Each machine has six service openings of 910 x 610 mm in the 2 mm side skins of its cabinet, and this door covers one of them, keeping out glass dust and splashes. From the opening's middle, the lift-off hinges' axis lies 482 mm to one side, with hinges 255 mm above and below, and a quarter-turn lock with a 20 mm barrel sits 383 mm to the other side, with M4 fixings 30 and 130 mm nearer the hinges; its cam turns 39.6 mm behind the door's face and must pass the skin's inner side with 0.6 mm of play. An M5 earth stud is needed 395 mm toward the hinges, and the hinges carry only the door and a pull by hand. The yearly need is 180.

A shallow pan suits this: one sheet of 1.2 mm DC01, laser-cut, with all four edges bent back and the corners welded shut, then painted. At 180 a year, bending needs no tool of its own.

The face is 950 x 650 mm, so it laps the opening by 20 mm all round and ends 7 mm short of the hinge axis. The lock sets the depth: 39.6 mm less 0.6 mm of play, 2 mm of skin and a 1 mm gap leaves a rim of 36 mm. That rim also stiffens the thin face.

The door weighs about 7 kg. Its centre hangs 482 mm from the axis and the hinges stand 510 mm apart, so each takes about 65 N sideways.

The face has a 20.5 mm hole for the barrel, two of 4.5 mm for the lock's screws and one of 5 mm for the earth stud.

To keep out dust and splashes, the corners are closed: plain bent edges would leave a slot about 4 mm wide at each. Every bent edge therefore runs on by 2.8 mm at both ends, but only from 3 mm behind the face, below its bend, as at the bend itself the two edges would overlap in the flat sheet. The edges then stand 0.3 mm apart at the corners, which are welded shut before painting, along with the small notch left at the bend.

The rim stands 1 mm off the skin, and the lock's play lets its far side out by another 0.6 x 957 / 937 = 0.6 mm, as the cam catches the skin at the opening's edge, 937 mm from the hinge axis. A soft closed-cell foam strip, 2 mm thick and 10 mm wide, is therefore asked of the skin's designer, stuck to the skin all round the opening, 11 mm from its edge. There it lies under the rim and clear of the hinges, and the rim presses into it by 0.4 to 1 mm.

CAD program (FreeCAD, mm):

```python
"""Side door, lying flat: x = y = 0 is the opening's middle, z = 0 the rim's edge, and the face looks along +z. The hinges are at +x and the lock at -x."""

import math
import FreeCAD as App
import Part
from FreeCAD import Vector

PANEL_T = 1.2
BOND_INSET = 80
SIDE_DOOR = (950, 650, 36)
LOCK_INSET = 92
LOCK_BARREL = 20
LOCK_SCREWS = [(30, 0), (130, 0)]  # from the barrel
CORNER_GAP = 0.2  # keeps the bent edges apart until they are welded
CLEAR = {3: 3.4, 4: 4.5, 5: 5.5, 6: 6.6, 8: 9, 10: 11, 12: 13.5, 16: 17.5, 20: 22}


def holes(shape, points, d, level, depth):
    """Cuts holes down from the level."""
    return shape.cut([Part.makeCylinder(d / 2, depth, Vector(x, y, level - depth)) for x, y in points])


def folded(reach, start, length, depth, t, r):
    """A bent edge at +x: its outer face stands at x = reach, and it joins the flat sheet at x = start."""
    y = -length / 2
    cx, cz = reach - r - t, depth - r - t

    def arc(a, radius, b):
        k = radius * math.sqrt(0.5)
        return Part.Arc(a, Vector(cx + k, y, cz + k), b).toShape()

    outer = [Vector(start, y, depth), Vector(cx, y, depth), Vector(reach, y, cz), Vector(reach, y, 0)]
    inner = [Vector(start, y, depth - t), Vector(cx, y, depth - t), Vector(reach - t, y, cz), Vector(reach - t, y, 0)]
    edges = [
        Part.makeLine(outer[0], outer[1]),
        arc(outer[1], r + t, outer[2]),
        Part.makeLine(outer[2], outer[3]),
        Part.makeLine(outer[3], inner[3]),
        Part.makeLine(inner[3], inner[2]),
        arc(inner[2], r, inner[1]),
        Part.makeLine(inner[1], inner[0]),
        Part.makeLine(inner[0], outer[0]),
    ]
    return Part.Face(Part.Wire(edges)).extrude(Vector(0, length, 0))


size = SIDE_DOOR

w, h, depth = size
lock = LOCK_INSET - w / 2
r = PANEL_T
bend = r + 2 * PANEL_T
inset, below = 2 * (PANEL_T + CORNER_GAP), depth - 2.5 * PANEL_T

door = Part.makeBox(w - 2 * bend, h - 2 * bend, PANEL_T, Vector(bend - w / 2, bend - h / 2, depth - PANEL_T))
sides = []
for angle, across, along in ((0, w, h), (90, h, w), (180, w, h), (270, h, w)):
    flange = folded(across / 2, across / 2 - bend, along - 2 * bend - PANEL_T, depth, PANEL_T, r)
    # below their bends the edges run on into the corners, which are welded shut
    wall = Part.makeBox(PANEL_T, along - inset, below, Vector(across / 2 - PANEL_T, (inset - along) / 2, 0))
    for part in (flange, wall):
        sides.append(part.rotated(Vector(0, 0, 0), Vector(0, 0, 1), angle))
door = door.multiFuse(sides).removeSplitter()

door = holes(door, [(lock, 0)], LOCK_BARREL + 0.5, depth, PANEL_T)
door = holes(door, [(lock + x, y) for x, y in LOCK_SCREWS], CLEAR[4], depth, PANEL_T)
door = holes(door, [(w / 2 - BOND_INSET, 0)], 5, depth, PANEL_T)  # earth stud

result = door
Part.show(result)
```
